- This is the fixed half of a lid hinge on a camping stove; two hinges carry the lid.
- Datum: the hinge pin, 5 mm in diameter, level, 11.5 mm out from the case's rear wall.
- The wall is 0.8 mm steel with a 1.5 mm backing. The backed area is 70 mm wide and runs from 30 mm below the pin to 7 above.
- The moving half has two ears, 43 mm apart inside. Its back is a flat plate whose face lies 6 mm from the pin's axis and runs from 8 to 27 mm away from the pin. With the lid shut, this plate stands upright above the pin, on the wall's side.
- The lid must stop at 101 degrees, with that plate resting on this part.
- Load: weight and a 10 m/s wind press the open lid back with 2.3 Nm a hinge.
- Outdoors, often wet. 120,000 a year.

One U of 2 mm mild steel carries the pin and is the lid's stop as well, so no separate stop is needed. It is stamped in a progressive die, tumbled and zinc plated against the wet.

The U is 42 mm wide outside, which leaves 0.5 mm a side within the moving ears. Pin holes are 5.2 mm. Round the pin each ear has a 6 mm nose, so the other half's plate can swing past it. From there the top edge runs outward, falling 11 degrees, to 24 mm beyond the pin. At 101 degrees the plate lies flat along it. At the edge's end, 2.3 Nm makes 96 N, shared by two ears. They taper, deep at the wall and about 8 mm at the tip.

Two 3 mm rivets, 26 mm apart, sit 10 mm below the pin. The back runs on 18 mm below them and heels against the wall, so each rivet is pulled with about 64 N.

The part in CadQuery (millimetres):

```python
"""Case leaf. The origin is on the wall's outer face, level with the pin and midway between the ears:
x runs along the pin, y up the wall and z out from it. The pin's axis is at y = 0, z = 11.5."""

from math import cos, radians, sin, tan
import cadquery as cq

SIDES = (-1, 1)
STRIP = 1.5
RIVET_HOLE = 3.2
PIVOT_HOLE = 5.2
CASE_D = 390
LID_D = 394
LID_OPEN = 101
HINGE_Y = 206.5
LEAF_T, LEAF_R, LEAF_W, LEAF_RIVETS, LEAF_STOP = 2, 1, 42, 26, 24
CASE_RIVET_Z = -10


def rounded(corners):
    """A flat outline from corners (x, y, radius)."""
    points = [c[:2] for c in corners]
    outline = cq.Sketch().polygon(points + points[:1])
    for x, y, radius in corners:
        if radius:
            corner = cq.selectors.NearestToPointSelector((x, y, 0))
            outline = outline.reset().vertices(corner).fillet(radius)
    return outline.reset()


CASE_PIN, LID_PIN = HINGE_Y - CASE_D / 2, HINGE_Y - LID_D / 2 - STRIP
NOSE, LEAN = LID_PIN - LEAF_T, radians(LID_OPEN - 90)
STOP = (NOSE * cos(LEAN) - LEAF_STOP * sin(LEAN), CASE_PIN + NOSE * sin(LEAN) + LEAF_STOP * cos(LEAN))  # the lid's leaf lies down on this edge
CASE_EAR = [(-28, 0, 0), (-4, 0, 0), (-4, CASE_PIN - NOSE, 1), (NOSE / cos(LEAN) + NOSE * tan(LEAN), CASE_PIN - NOSE, NOSE), (*STOP, 1), (-7, STOP[1], 2), (-28, 8, 2)]
span = LEAF_W
t = LEAF_T
r = LEAF_R
holes = [(s * LEAF_RIVETS / 2, CASE_RIVET_Z) for s in SIDES]

inside = (
    cq.Workplane("XY", origin=(0, 0, t))
    .box(span - 2 * t, 80, 40 - t, centered=(True, True, False))
    .edges("|Y and <Z")
    .fillet(r)
)
channel = (
    cq.Workplane("XY")
    .box(span, 80, 40, centered=(True, True, False))
    .edges("|Y and <Z")
    .fillet(r + t)
    .cut(inside)
)

ear = cq.Workplane("YZ").placeSketch(rounded(CASE_EAR)).extrude(span, both=True)
pivot = cq.Workplane("YZ").center(0, CASE_PIN).circle(PIVOT_HOLE / 2).extrude(span, both=True)
rivets = cq.Workplane("XY").pushPoints(holes).circle(RIVET_HOLE / 2).extrude(2 * t, both=True)

result = channel.intersect(ear).cut(pivot).cut(rivets)
```
